On top of a processor's cold plate runs a moulded plastic ridge, and its upper face is full of open pockets that would gather dust. Design the trim that closes them. It is also what people see, and they lift the cold plate by this ridge.

The ridge's top is flat and 100.4 mm long. From one end it is 24.4 mm wide for 28.7 mm, narrows over the next 4.5 mm, and is 15.4 mm wide for the rest. The land round the pockets is about 2 mm wide, and the pockets are up to 20.4 mm across. Nothing may overhang the ridge, and 4 mm is free above it. No coolant reaches this place; the air is at up to 60 °C. Quantity: 5,000 a year.

A flat sheet does this job. I choose 1 mm aluminium 5052-H32: it bridges the 20.4 mm pockets without giving under a finger, and uses a quarter of the height.

The outline follows the ridge's top but lies 0.3 mm inside it all round, the flare too: it is 99.8 mm long and 23.8 and 14.8 wide. A plate of the top's full size leaves nothing for errors in cutting and placing: stuck on 0.2 mm to one side, it stands 0.2 mm over the edge and can catch a hand. The smaller plate still laps the land by 1.7 mm. Its corners are rounded by 0.5 mm.

It is laser cut from brushed sheet, deburred and anodised dark grey; 5,000 a year do not need a die. Transfer tape on the 2 mm land holds it, so the plate has no holes and the ridge needs no screw bosses.

CAD program (CadQuery, mm):

```python
"""Spine plate. Brushed; it closes the ridge's coring and stays dry.

The origin is at the middle of its length, on its underside; the wide end is toward -Y.
"""

import cadquery as cq

BREAK = 0.3
EDGE_PLAY = 0.3  # inside the edge of the ridge's top, for errors in cutting and placing
NOSE_L = 101
RIDGE_W = 16
HEAD_W = 25
FLARE_FROM = -17
FLARE_TO = -21.5
SPINE_T = 1


def mirrored(half):
    return half + [(-x, y) for x, y in half[::-1]]


def ridge_outline(inset=0):
    end, head, ridge = NOSE_L / 2 - inset, HEAD_W / 2 - inset, RIDGE_W / 2 - inset
    flare = inset * (2 ** 0.5 - 1)  # draws the 45 degree flare in as far as the sides
    return mirrored([(head, -end), (head, FLARE_TO - flare), (ridge, FLARE_FROM - flare), (ridge, end)])


plate = (
    cq.Workplane("XY")
    .polyline(ridge_outline(BREAK + EDGE_PLAY))
    .close()
    .extrude(SPINE_T)
    .edges("|Z")
    .fillet(SPINE_T / 2)
)

result = plate
```
